This part closes the battery opening under a household robot. Datum: the battery's centre, x across, y to the rear.

- The chassis is 3 mm steel, its underside 25 above the floor. The opening covers x ±35.5 from y −58 to 58, and continues as a 24 wide way to y −74.5.
- Screw heads 5.5 across stand under the chassis at (±41, ±30), (21, 68) and (33, 68).
- A caster housing begins at y 73.5, from x −38.5 to −3.5. A runner lies below door level at x −38.5 to −35.3, from y 64 rearward; the door must drop past both.
- It holds up a 620 g pack through a foam pad 50 × 100.
- Nothing may hang lower than 20 above the floor, as the robot crosses sills.
- Service staff open it a few times a year. Quantity: 100 a year.

There are only 5 mm between the chassis and the lowest permitted level, and screw heads need part of that. A flat 2 mm plate of S235 fits: it leaves 23 mm to the floor, and about 21 under button heads. Laser cutting needs no tool, and powder coating keeps off the wet.

The plate is 75 wide. That overlaps the opening by 2 on each side and still passes the screw heads at x ±41, which begin at about 38.

At the rear the full width stops at y 61. Only a tongue 24 wide runs on to y 72. It passes between the screw heads and the runner, and ends 1.5 short of the caster housing, so the door drops straight down.

Four 3.4 mm holes take M3 screws into the chassis: two at (±22, −66), beside the narrow way, and two at (±8, 66) in the tongue. The 620 g pack weighs only 6 N and the squeezed pad adds perhaps a few tens, so the plate needs no ribs or folds.

The part in build123d (millimetres):

```python
"""Battery door. Under the chassis; its rear end narrows to clear screw heads, the runner and the caster housing.

The origin is the centre of the robot's base on the floor, z up; the battery's centre lies at BATTERY_AT.
"""

from build123d import *

CHASSIS_Z = 25
BATTERY_AT = (-27, 47)
DOOR_T, DOOR_SCREWS = 2, [(BATTERY_AT[0] + s * x, BATTERY_AT[1] + y) for x, y in ((22, -66), (8, 66)) for s in (-1, 1)]
CLEAR = {2: 2.4, 2.2: 2.6, 2.5: 2.9, 2.9: 3.4, 3: 3.4, 4: 4.5, 5: 5.5}
ADD = Mode.ADD
CUT = Mode.SUBTRACT
ORIGIN = [(0, 0)]
PLAN = Plane.XY


def pad(sketch, start, end, mode=ADD, on=PLAN):
    """Extrudes a sketch between two heights over a plane."""
    extrude(on.offset(min(start, end)) * sketch, abs(end - start), dir=on.z_dir, mode=mode)


def rounds(d, start, end, at=ORIGIN, mode=ADD, on=PLAN):
    with BuildSketch() as circles:
        with Locations(*at):
            Circle(d / 2)
    pad(circles.sketch, start, end, mode, on)


def holes(d, start, end, at=ORIGIN, on=PLAN):
    rounds(d, start, end, at, CUT, on)


def outline(corners):
    """A polygon; a third number rounds that corner."""
    with BuildSketch() as shape:
        Polygon(*[c[:2] for c in corners], align=None)
        for x, y, r in (c for c in corners if len(c) == 3):
            fillet(shape.vertices().sort_by_distance((x, y, 0))[0], r)
    return shape.sketch


side = [(37.5, -78, 8), (37.5, 61, 4), (12, 61, 3), (12, 72, 4)]
with BuildPart() as door:
    pad(Pos(*BATTERY_AT) * outline(side + [(-x, y, r) for x, y, r in reversed(side)]), CHASSIS_Z - DOOR_T, CHASSIS_Z)
    holes(CLEAR[3], CHASSIS_Z - DOOR_T, CHASSIS_Z, DOOR_SCREWS)

result = door.part
```
